- A board lies on a disc that has no motor. To turn it, this part comes down over a roller on the disc and holds it still, while the table under the disc runs a quarter circle. The disc turns 90° about the roller meanwhile.
- Heights from the disc's top:
  - Roller: 16 mm in diameter, from 15 to 26 mm.
  - Air slide above it: underside at 152 mm raised, 102 mm lowered.
- The slide's end plate is 31 mm wide and 8 mm thick, with an M8 thread right through. When raised, the plate's back lies against the cylinder.
- The roller may stand slightly off line as the slide comes down.
- Nearest obstacle when lowered: an arm 17 mm from the roller's axis.
- Side load: 1,010 N if the disc sticks and both table drives, at right angles, push with their rated 715 N. Their peak is 2,150 N each.
- Indoors, 10 to 35 °C. Yearly need: 60.

The roller has to be held in every direction while the disc swings round it, so the holder is a round socket, and the whole part, but for two milled flats, can be turned from one bar.

The socket is 16.2 mm wide, 0.1 mm clear all round. Its mouth opens to 20 mm, so a roller up to 2 mm off line still enters. With a length of 87 mm the rim comes down level with the roller's lower edge; the socket is 13 mm deep and stays 2 mm above its top.

The body is 30 mm in diameter. That nearly fills the 31 mm plate and passes the arm with 2 mm to spare. The wide shoulder matters because the side load acts 81.5 mm below it: 1,010 N x 81.5 / 15 mm = 5,500 N of pull in the stud. Its 6.2 mm relief then sees 5,500 / 30.2 mm² = 182 N/mm², which C45 carries. It does not carry the drives' peak: 2,150 N each make 3,040 N, 16,500 N of pull and 547 N/mm², past its yield. So both drives must be limited to their rated thrust whenever the yoke is down.

The M8 stud is 8 mm long and no more, as a longer one would strike the cylinder when the slide is raised. The steel is blackened against rust.

A plain round body gives a spanner no hold, so its stud can't be drawn up tight against the 5,500 N and may work loose. This one therefore has two flats 24 mm across, 12 mm long and starting 20 mm below the shoulder. The stud goes in with thread lock.

The part in OpenSCAD (millimetres):

```openscad
// Index yoke. Its socket drops over an index roller.
// Drawn upside down: z runs down from the underside of the slide's plate, and the stud lies at minus z.
// DISC_Z and DROP_Z are heights above the floor, of the disc's underside and the cylinder's lower face.

$fn = 96;

DISC_Z = 855;
DISC_T = 15;
DISC_TOP = DISC_Z + DISC_T;
DROP_Z = 1030;
DROP_STROKE = 50;

// Two flats for a spanner: size across them, start below the shoulder, length.
FLATS = 24;
FLATS_Z = 20;
FLATS_L = 12;

// The profile of a threaded end from its chamfered tip to its relief.
function stud(d, shoulder, tip) =
    let (way = tip > shoulder ? 1 : -1, root = d / 2 - 0.9)
    [
        [0, tip],
        [root, tip],
        [d / 2, tip - 0.9 * way],
        [d / 2, shoulder + 2 * way],
        [root, shoulder + 2 * way],
        [root, shoulder]
    ];

length = DROP_Z - 8 - DROP_STROKE - DISC_TOP - 15;

module yoke() {
    difference() {
        rotate_extrude()
            polygon(concat(
                stud(8, 0, -8),
                [
                    [15, 0],
                    [15, length],
                    [10, length],
                    [8.1, length - 2],
                    [8.1, length - 13],
                    [0, length - 13]
                ]
            ));
        for (side = [-1, 1])
            translate([side * (FLATS + 10) / 2, 0, FLATS_Z + FLATS_L / 2])
                cube([10, 40, FLATS_L], center = true);
    }
}

yoke();
```
